Each cross arm of a suction frame is a square steel tube that leads vacuum to its cups. One end must be closed and also take the hose fitting.

- Tube: 60 × 60 mm outside, 3 mm wall, 6 mm outer corner radius, cut square
- Fitting: G1/4 male stud, 7 mm long, on the tube's centreline, with a 16 mm hexagon that seats on the outer face
- The joint to the tube must be airtight and permanent
- Vacuum inside: up to 85 kPa
- The fitting may be changed in service
- Metal dust outside; painted with the frame
- 480 a year, four to a frame

Air presses on this cap with only about 54² × 0.085 = 250 N. The thread sets its thickness. At 10 mm it takes the whole 7 mm stud, which engages 7 / 1.337, or about five, turns of G1/4. A separate boss isn't needed.

The cap is laser cut from S355 as a 56 mm square with 4 mm corners. It stands back 2 mm from the tube's outside all round, which leaves a ledge for an airtight fillet weld. It still overlaps the 3 mm wall by 1 mm, so it can't fall into the tube.

The hole is drilled and tapped after welding, so heat can't distort the thread. The thread is masked for painting.

The model, in FreeCAD:

```python
"""Port cap."""

import FreeCAD as App
import Part
from FreeCAD import Vector

G14 = (13.157, 1.337)  # diameter, pitch
CAP_INSET = 2
ARM_TUBE = (60, 60, 3, 6)  # w, h, wall, r
PORT_CAP_T = 10

w, h, wall, r = ARM_TUBE
thickness = PORT_CAP_T

width = w - 2 * CAP_INSET
height = h - 2 * CAP_INSET

cap = Part.makeBox(width, height, thickness, Vector(-width / 2, -height / 2, 0))
corners = [e for e in cap.Edges if e.BoundBox.ZLength > thickness / 2]
cap = cap.makeFillet(r - CAP_INSET, corners)

port = Part.makeCylinder(G14[0] / 2, thickness + 2, Vector(0, 0, -1))
result = cap.cut(port)
Part.show(result)
```
